Design the arm that carries one motor of a quadcopter; one shape must serve all four corners. Take the motor's axis as datum. The motor foot has four M3 threads on a 16 mm circle, at 45° to the arm, and a skid below has a 6.8 mm spigot on the axis. Two M3 screws clamp the root between flat plates, 82.7 and 91.2 mm inboard on the arm's line. The root butts against two faces of a 5 mm thick key, which must stay unclamped. The faces meet squarely 108.3 inboard and 3 to one side; the face on that side runs at 35° to the arm and the other at 55°. A wiring board, 24.5 x 9.6 mm with live joints, is taped on top, centred 53.2 inboard. The motor lifts with 14.5 N, and crashes are common. We make 800 a year and want them light.

The live board asks for an insulator, so the arm is routed from 5.5 mm phenolic laminate with its fibres lengthwise. Both faces are plain, so turning it over gives the opposite hand.

Bending peaks at the outer root screw, where 13.2 mm of width is left beside the hole: 14.5 × 82.7 / (13.2 × 5.5² / 6) = 18 MPa. A 4 mm arm would see 34 MPa and be 2.6 times as flexible. The 5.5 mm also stands half a millimetre above the key, so the plates grip only the arm.

The neck is 9.9 mm wide. From there the arm widens under the 9.6 mm board to 18 at the root. The motor pad is about 23 at its widest, with a 7 mm hole for the spigot. The root ends in two faces that match the key, with a 3 mm radius where they meet.

A knock of 65 N gives about 81 MPa, which I take as the sheet's limit, so the arm is a spare part.

The part in FreeCAD (millimetres):

```python
"""Arm."""

import math
import FreeCAD as App
import Part
from FreeCAD import Vector

MOTOR_X, MOTOR_Y = 90, 67.5
STACK = 30.5 / 2  # board stack, M3 on a 30.5 square
QUARTERS = [(-1, -1), (1, -1), (1, 1), (-1, 1)]
ARM_ANGLE = math.atan2(MOTOR_Y - STACK, MOTOR_X - STACK)  # each arm points from its stack screw to its motor
ARM_SPAN = math.hypot(MOTOR_Y - STACK, MOTOR_X - STACK)
ROOT_PITCH = 8.5  # between an arm's two screws
M3_CLEAR = 3.2
ARM_T = 5.5
ROOT_HALF = 9
ARM_PAD = [(18.5, 3, 6), (15, 7.6, 6), (7.5, 11.1, 6), (1.5, 9.9, 14), (-9, 11.9, 6)]  # from the motor axis, x outward
ARM_FLANK = [*ARM_PAD, (-20, 4.8, 22), (-68, 5.9, 100), (-88, ROOT_HALF, 10)]
MOUNT_CIRCLE, PAD_HOLE = 16, 7  # motor foot, 4 x M3 on a 16 circle
MOUNT_HOLES = [(sx * MOUNT_CIRCLE / 2 / math.sqrt(2), sy * MOUNT_CIRCLE / 2 / math.sqrt(2)) for sx, sy in QUARTERS]
KEY_HALF = 3


def rounded(corners):
    """A face through (x, y, radius) corners."""
    points = [Vector(x, y, 0) for x, y, _ in corners]
    arcs = []
    for i, (_, _, radius) in enumerate(corners):
        corner = points[i]
        back = (points[i - 1] - corner).normalize()
        ahead = (points[(i + 1) % len(points)] - corner).normalize()
        half = back.getAngle(ahead) / 2
        inward = (back + ahead).normalize()
        reach = radius / math.tan(half)
        arcs.append((corner + back * reach, corner + inward * (radius / math.sin(half) - radius), corner + ahead * reach))
    edges = []
    for i, (start, middle, end) in enumerate(arcs):
        edges.append(Part.Arc(start, middle, end).toShape())
        edges.append(Part.LineSegment(end, arcs[(i + 1) % len(arcs)][0]).toShape())
    return Part.Face(Part.Wire(edges))


def on_arm(x, y):
    """A point of the frame's plan in the coordinates of the arm that lies toward +x, +y."""
    c, s = math.cos(ARM_ANGLE), math.sin(ARM_ANGLE)
    return (x - MOTOR_X) * c + (y - MOTOR_Y) * s, (y - MOTOR_Y) * c - (x - MOTOR_X) * s


def arm_outline():
    edge, c, s = KEY_HALF, math.cos(ARM_ANGLE), math.sin(ARM_ANGLE)
    root = [((edge - MOTOR_X + ROOT_HALF * s) / c, ROOT_HALF, 2), (*on_arm(edge, edge), 3), ((edge - MOTOR_Y + ROOT_HALF * c) / s, -ROOT_HALF, 2)]
    return rounded([*ARM_FLANK, *root, *[(x, -y, r) for x, y, r in reversed(ARM_FLANK)]])


arm = arm_outline().extrude(Vector(0, 0, ARM_T))
holes = [Part.makeCylinder(PAD_HOLE / 2, ARM_T + 2, Vector(0, 0, -1))]
for x, y in [*MOUNT_HOLES, (-ARM_SPAN, 0), (ROOT_PITCH - ARM_SPAN, 0)]:
    holes.append(Part.makeCylinder(M3_CLEAR / 2, ARM_T + 2, Vector(x, y, -1)))

result = arm.cut(holes)
Part.show(result)
```
